The open end of a damper body needs a cover, which also serves as the face that a rubber buffer strikes at the end of travel.

- Tube mouth: 44.1 mm outside diameter for 8.5 mm, then a step up to 48 mm. Its nose is rounded to 2 mm.
- A seal carrier lies flush with the tube's end, from 22 to 37.8 mm diameter. Gas pressure holds it outward with about 1.1 kN, against a circlip in the tube, so the cover need not retain it.
- A 14 mm rod slides through the centre and must not be touched.
- Buffer: about 30 mm across where it strikes, up to 2.1 kN.
- Must hold on the tube without extra parts, and not stand out beyond the 48 mm body.
- Road spray, salt and grit.
- Yearly need: 10,000.

A plain cup does all of this, and at 10,000 a year it is cheapest blanked and drawn from sheet. DC01 steel draws easily, and zinc plating, finished black, protects it.

With 2 mm sheet the cup is 48 mm outside, level with the body, and 44 mm inside. The bore is held to 44 -0.2/0, so on the 44.1 mm mouth it is always tight, by 0.1 to 0.3 mm before the tube's own tolerance. That press fit is the only fastening. The cup is 10 mm high and 8 mm deep inside, so it seats on the tube's nose before its rim reaches the step. Its 2 mm inner radius matches the nose.

The 16 mm hole is pierced after drawing and clears the rod by 1 mm all round. The floor lies on the seal carrier, which backs it up to 1.1 kN. Beyond that the floor has to carry the rest in bending, so the 2.1 kN blow needs a test.

The part in CadQuery (millimetres):

```python
"""End cap."""

import cadquery as cq

TUBE_D = 48
END_CAP_H, END_CAP_T, END_CAP_R, END_CAP_HOLE = 10, 2, 2, 16  # sheet, inner radius and hole
END_CAP = (TUBE_D, END_CAP_H, END_CAP_R + END_CAP_T, END_CAP_T, END_CAP_HOLE)


def cup(d, h, r):
    return cq.Workplane("XY").circle(d / 2).extrude(h).faces(">Z").edges().fillet(r)


def drawn_cup(d, h, r, t, hole):
    return (
        cup(d, h, r)
        .cut(cup(d - 2 * t, h - t, r - t))
        .faces(">Z")
        .workplane()
        .hole(hole)
    )


result = drawn_cup(*END_CAP)
```
